The left top rail of a pump cabinet ties three posts together, holds the top cover and takes the crane's pull. 1,000 a year, indoors.

Datum: x inward from the posts' inner faces, y forward from the rear panel's outer face, z up from the top cover's underside.
- Posts: M5 screws come through them at y = 28, 385 and 726, z = -69.5 and -19.5. Side-cover screws stand 2.5 mm out of them at y = 16, 373 and 726, z = -45.5.
- Top cover, 1.5 mm thick: M5 at x = 11.5, y = 22, 255, 490, 625, 661 and 725. Up to x = 37 its rear edge is at y = 4.5, and the rail closes the corner behind it, flush with the cover's top at z = 1.5.
- Rear panel, inner face y = 1.5: M5 at x = 22, z = -114.5.
- 20 mm square ties are welded on at (y, z) = (45, -106.5), (232, -106.5) and (726, -44.5).
- Lifting bars at y = 435 and 335, 20 mm high, tops at z = -10.5, pull up with 930 and 270 N.
- Gas manifold: M5 at (482, -121.5) and (635, -110.5); its lower edge is at z = -134.5.
- Keep clear of an electrical box at x = 39 and a post's leg at y = 741.

Every neighbour bolts or welds to one of three planes: the posts' faces, the cover's underside and the rear panel. One folded sheet gives all three, so I laser-cut and bend 2 mm DC01.

The web is 136.5 mm deep, which reaches just past the manifold's lower edge. That depth also makes it stiff: 930 N, 50 mm from the middle post, bends it with about 40 N·m, and 40,000 / 6,210 mm³ is 6 MPa.

The top turns in by 18.5 mm as a ledge for the cover's screws. The rear end turns in to x = 36, which leaves 3 mm to the electrical box and takes the panel's screw.

Two millimetres is too thin for M5 threads, so the screw holes are 6.4 mm, for self-clinching nuts. Where side-cover screws stand out of the posts, 9 mm holes let their tips through, and the web lies flat on the posts.

The part in FreeCAD (millimetres):

```python
"""Top rail left."""

import FreeCAD as App
import Part
from FreeCAD import Vector

HALF_WIDTH = 195
TOP_Z = 526
SKIN_T = 1.5
FRAME_T = 2
POST_T = 4
EDGE_BREAK = 0.2  # the panels' cut edges are brushed before coating
SHORT_EDGE = 15
POST_X = HALF_WIDTH - SKIN_T
DECK_X = POST_X - POST_T
UPRIGHT_Y = (28, 385)
FRONT_POST_Y = 726
FRAME_SCREW_Z = (455, 505)
SIDE_SCREW_Z, SIDE_SCREW_OFFSET = 479, -12
TOP_RAIL_Z, TOP_RAIL_END, TOP_RAIL_EDGE = 388, 738, 171
WINDOW_X = -153.5
TOP_SCREW_X, TOP_SCREW_Y = 178, (22, 255, 490, 625, 661, 725)
PANEL_SCREW_HIGH = (-167.5, 410)
MANIFOLD_AT = (470, 390)
MANIFOLD_SCREWS = ((12, 13), (165, 24))
CLEAR = {3: 3.4, 4: 4.5, 5: 5.5, 6: 6.6, 8: 9, 10: 11, 12: 13.5, 16: 18}
X, Y, Z = Vector(1, 0, 0), Vector(0, 1, 0), Vector(0, 0, 1)


def folded(start, corner, end, t, way):
    """Sheet with one square bend, extruded along a vector. The points are on its outer face; the inner radius is t."""
    u, v = (start - corner).normalize(), (end - corner).normalize()
    centre = corner + (u + v) * (2 * t)
    middle = (u + v).normalize()
    outer = [corner + u * (2 * t), centre - middle * (2 * t), corner + v * (2 * t)]
    inner = [centre - u * t, centre - middle * t, centre - v * t]
    edges = [
        Part.LineSegment(start, outer[0]).toShape(),
        Part.Arc(*outer).toShape(),
        Part.LineSegment(outer[2], end).toShape(),
        Part.LineSegment(end, end + u * t).toShape(),
        Part.LineSegment(end + u * t, inner[0]).toShape(),
        Part.Arc(*inner).toShape(),
        Part.LineSegment(inner[2], start + v * t).toShape(),
        Part.LineSegment(start + v * t, start).toShape(),
    ]
    return Part.Face(Part.Wire(edges)).extrude(way)


SIDE_SCREWS = [(y, SIDE_SCREW_Z) for y in (*(y + SIDE_SCREW_OFFSET for y in UPRIGHT_Y), FRONT_POST_Y)]
FRAME_SCREWS = [(y, z) for y in (*UPRIGHT_Y, FRONT_POST_Y) for z in FRAME_SCREW_Z]
MANIFOLD_NUTS = [(MANIFOLD_AT[0] + u, MANIFOLD_AT[1] + v) for u, v in MANIFOLD_SCREWS]
CLINCH = {3: (6.3, 4.2, 1.5), 4: (7.9, 5.4, 2), 5: (8.7, 6.4, 2)}  # body, shank, height

top, bend, x = TOP_Z - SKIN_T, 2 * FRAME_T, -DECK_X

# Web with the top flange, web with the end flange, and the end flange's full height
y = SKIN_T + bend
top_fold = folded(
    Vector(-TOP_RAIL_EDGE, y, top), Vector(x, y, top), Vector(x, y, TOP_RAIL_Z),
    FRAME_T, Y * (TOP_RAIL_END - y),
)
end_fold = folded(
    Vector(x, TOP_RAIL_END, TOP_RAIL_Z), Vector(x, SKIN_T, TOP_RAIL_Z), Vector(WINDOW_X, SKIN_T, TOP_RAIL_Z),
    FRAME_T, Z * (top - bend - TOP_RAIL_Z),
)
end_flange = Part.makeBox(
    WINDOW_X - (x + bend), FRAME_T, TOP_Z - TOP_RAIL_Z, Vector(x + bend, SKIN_T, TOP_RAIL_Z)
)
rail = top_fold.multiFuse([end_fold, end_flange]).removeSplitter().Solids[0]


def is_cut_edge(edge):
    """Long edges on the sheet's rims; the lines where the bends begin are left out."""
    c = edge.CenterOfMass
    rims = (
        c.x - WINDOW_X, c.x + TOP_RAIL_EDGE, c.y - TOP_RAIL_END, c.z - TOP_RAIL_Z, c.z - TOP_Z
    )
    return edge.Length > SHORT_EDGE and min(abs(d) for d in rims) < 0.001


rail = rail.makeChamfer(EDGE_BREAK, [edge for edge in rail.Edges if is_cut_edge(edge)])

# Holes for clinch nuts and side screws
shank = CLINCH[5][1] / 2
holes = [Part.makeCylinder(shank, bend, Vector(PANEL_SCREW_HIGH[0], 0, PANEL_SCREW_HIGH[1]), Y)]
holes += [Part.makeCylinder(shank, FRAME_T, Vector(-TOP_SCREW_X, y, top - FRAME_T), Z) for y in TOP_SCREW_Y]
holes += [Part.makeCylinder(shank, FRAME_T, Vector(x, y, z), X) for y, z in FRAME_SCREWS + MANIFOLD_NUTS]
holes += [Part.makeCylinder(CLEAR[8] / 2, FRAME_T, Vector(x, y, z), X) for y, z in SIDE_SCREWS]
rail = rail.cut(holes)

# The piece's origin lies at the web's outer face, under the top skin
result = rail.translated(Vector(-x, 0, -top))
Part.show(result)
```
